A small cylinder lock secures the door latch of an electrical panel. I need the piece on the end of its plug that blocks the latch's catch when the key is turned.

All positions are from the lock's axis, seen from the front. The plug ends in a 6 mm square, 2 mm long, behind a 9 mm round shoulder, with an M4 screw in its end. It turns 90°, from pointing right (open) to pointing up (locked).

The catch is a 3.7 mm plate that slides 5.4 mm to the right to free the door, and it holds by 4 mm. The square lies within its thickness. The catch has a heel whose right flank is 4.2 mm left of the axis and whose underside is 7 mm above it; the corner between them has a radius of 0.6 mm. To the right of the heel, the catch's lower edge is 10.8 mm above the axis. A cover wall stands 13 mm to the right.

Allow 100 N on the catch from someone forcing the lever. Dry, indoors, 12,000 a year.

Locked, the cam has to stand beside the catch's heel; open, it has to lie clear below it. A flat lever with a round hub does both.

The hub's radius is 6.3 mm, which passes 0.7 mm under the heel when the catch slides. The nose reaches 10.3 mm from the axis. Upright, it stands beside the heel and stays 0.5 mm below the catch's lower edge. The catch can then move only about 0.9 mm, so some 3 of its 4 mm of hold remain.

A 6.1 mm square hole fits the plug and carries the turning force without a key or pin. The cam is 2 mm thick, as long as the square, and the M4 screw's head keeps it on.

It is mild steel, pierced and blanked in one stroke, then zinc plated. Forced with 100 N at 7.3 mm from the axis, the section through the hole sees 730 / 47 = 16 MPa, so the steel needs no hardening.

The model, in CadQuery:

```python
"""Lock cam. Turned upright, it stands in the way of the catch's heel."""

from math import acos, cos, sin
import cadquery as cq

CAM_SQUARE = 6
CAM_T = 2


def link(r0, reach, r1):
    """Two eyes and the tangents between them."""
    spread = acos((r0 - r1) / reach)
    c, s = cos(spread), sin(spread)
    return (
        cq.Workplane("XY")
        .moveTo(r0 * c, r0 * s)
        .threePointArc((-r0, 0), (r0 * c, -r0 * s))
        .lineTo(reach + r1 * c, -r1 * s)
        .threePointArc((reach + r1, 0), (reach + r1 * c, r1 * s))
        .close()
    )


cam = link(6.3, 7.3, 3).extrude(CAM_T)
cam = cam.cut(cq.Workplane("XY").rect(CAM_SQUARE + 0.1, CAM_SQUARE + 0.1).extrude(CAM_T))

result = cam
```
